Design the lower deck of an indoor quadcopter; it joins four arms and carries the autopilot and the battery. Positions are in mm from the centre line, y toward the nose.

1. Arm roots stand on its top face. Origins: (±49, 75), pointing outward and 21° forward; (±40, −25), pointing outward and 40° aft. Each has two M2.5 threads at ±11.5 across.
2. Each arm has a key 8 wide that reaches 3 inboard from a face 6.5 outboard of its origin. A lip outside that face hangs below the deck's top.
3. The autopilot, 52.4 × 103.4, is stuck down centred at (0, 40).
4. The battery, 136 × 43 and 286 g, is strapped on at (0, −100). In a hard landing it presses down with 42 N.
5. M3 spacers may be added at (±43.5, 110), (±31, −89) and (±31, −150).
6. Low weight matters. One a year.

The battery's landing load decides this plate. I cut it from 4 mm cast acrylic on the laser, with a tail 70 mm wide; the strap passes round pack and tail together.

Two 42 mm square openings, each crossed by 6 mm diagonal webs, save about 10 g. At the front edge of the first opening at least 36 mm of width remains, so the stress is at most 42 N × 62 mm / 97 mm³ = 27 MPa. The peak is at the rear screw holes, where I estimate 53 MPa against about 70 for acrylic.

The edge runs straight across each arm root, so the arm's lip can lie along it. Notches 8.2 mm wide and 3.1 mm deep take the keys with 0.1 mm of play, and they open outward, so an arm can be drawn out sideways. The area under the autopilot stays whole for its adhesive. The nose has three prongs.

CAD program (CadQuery, mm):

```python
"""Bottom plate."""

import math
import cadquery as cq

FRONT_ROOT, FRONT_SWEEP = (49, 75), 21
REAR_ROOT, REAR_SWEEP = (40, -25), -40
PLATE_T = 4  # the tail bears the battery at 15 g
ROOT_FACE = 6.5
OUTER_SCREWS = [(0, 11.5), (0, -11.5)]
KEY_W = 8
KEY_REACH = 3
KEY_R = 2
KEY_PLAY = 0.1
WAIST_AT, WAIST_HALF, WAIST_R = 75, 11.6, 600
PAD_R = 20
SCREW_HOLE, SPACER_HOLE = 2.9, 3.4
SPACER_HOLES = [(43.5, 110), (31, -89), (31, -150)]  # no spacers are fitted
NOSE_SLOT_AT, NOSE_SLOT = (61, 134.5), (14, 3)
LOW_NOSE, LOW_FORK, LOW_PRONG, LOW_TONGUE = 145, 114, (38, 67), 14.5
PLATE_WAIST = (44, 20)
LOW_TAIL = 35
TAIL_END = -154
TRUSS_BAYS, TRUSS_BAY, TRUSS_WEB = (-59, -119), 42, 6


def both(points):
    """Points and their mirror images across the centre line."""
    return [(side * x, y) for x, y in points for side in (1, -1)]


def half_width(x):
    """Half the arm's width at x: each flank is one flat arc."""
    return WAIST_HALF + WAIST_R - math.sqrt(WAIST_R**2 - (x - WAIST_AT) ** 2)


def rounded_plate(corners):
    """A plate through corners (x, y, radius)."""
    body = cq.Workplane("XY").polyline([c[:2] for c in corners]).close().extrude(PLATE_T)
    for x, y, radius in corners:
        if radius:
            body = body.edges(cq.selectors.NearestToPointSelector((x, y, PLATE_T / 2))).fillet(radius)
    return body


def mirrored(corners):
    """The corners of a right half, continued round the left half."""
    return corners + [(-x, y, r) for x, y, r in reversed(corners)]


def arm_place(root, sweep, side):
    return cq.Location((side * root[0], root[1], 0), (0, 0, 1), sweep if side > 0 else 180 - sweep)


def on(place, x, y, z=0):
    """Where a point of a placed piece lies in the product."""
    return (place * cq.Location((x, y, z))).toTuple()[0]


ARMS = [arm_place(FRONT_ROOT, FRONT_SWEEP, 1), arm_place(REAR_ROOT, REAR_SWEEP, -1), arm_place(FRONT_ROOT, FRONT_SWEEP, -1), arm_place(REAR_ROOT, REAR_SWEEP, 1)]
FRONT_RIGHT, _, _, REAR_RIGHT = ARMS


def root_holes(pattern):
    return [on(place, x, y)[:2] for place in ARMS for x, y in pattern]


def plate_blank(nose, tail):
    """A plate: its nose, straight ends over the arm roots, a hollow waist between them, and its tail."""
    root = half_width(ROOT_FACE)
    front, front_side, rear_side, rear = (on(place, ROOT_FACE, y)[:2] for place in (FRONT_RIGHT, REAR_RIGHT) for y in (root, -root))
    blank = rounded_plate(mirrored([*nose, (front[0] - 1, front[1] + 2.5, 3), (*front_side, 3), (*rear_side, 3), (*rear, 4), *tail]))
    for side in (1, -1):
        start, middle, end = ((side * x, y) for x, y in (front_side, PLATE_WAIST, rear_side))
        waist = (
            cq.Workplane("XY")
            .moveTo(*start)
            .threePointArc(middle, end)
            .lineTo(end[0] + side * PAD_R, end[1])
            .lineTo(start[0] + side * PAD_R, start[1])
            .close()
            .extrude(PLATE_T)
        )
        blank = blank.cut(waist)
    return blank


inner, outer = LOW_PRONG
plate = plate_blank(
    [(LOW_TONGUE, LOW_NOSE, 2.5), (LOW_TONGUE, LOW_FORK, 6), (inner, LOW_FORK, 6), (inner, LOW_NOSE, 3), (outer, LOW_NOSE, 3), (outer, LOW_FORK - 1, 12)],
    [(LOW_TAIL, TAIL_END, 3)])

# two bays of the tail, each braced by a cross
bay = cq.Workplane("XY").rect(TRUSS_BAY, TRUSS_BAY).extrude(PLATE_T)
for lean in (45, -45):
    web = cq.Workplane("XY").rect(2 * TRUSS_BAY, TRUSS_WEB).extrude(PLATE_T)
    bay = bay.cut(web.rotate((0, 0, 0), (0, 0, 1), lean))
bay = bay.edges("|Z").fillet(2)
for y in TRUSS_BAYS:
    plate = plate.cut(bay.translate((0, y, 0)))

plate = plate.pushPoints(root_holes(OUTER_SCREWS)).circle(SCREW_HOLE / 2).cutBlind(PLATE_T)

# notches for the arms' keys
notch = (
    cq.Workplane("XY")
    .rect(2 * (KEY_REACH + KEY_PLAY), KEY_W + 2 * KEY_PLAY)
    .extrude(PLATE_T)
    .edges("|Z")
    .fillet(KEY_R + KEY_PLAY)
    .translate((ROOT_FACE, 0, 0))
)
for place in ARMS:
    plate = plate.cut(cq.Workplane(obj=notch.val().moved(place)))

plate = (
    plate.pushPoints(both(SPACER_HOLES))
    .circle(SPACER_HOLE / 2)
    .cutBlind(PLATE_T)
    .pushPoints(both([NOSE_SLOT_AT]))
    .slot2D(*NOSE_SLOT, angle=90)
    .cutBlind(PLATE_T)
)

result = plate
```
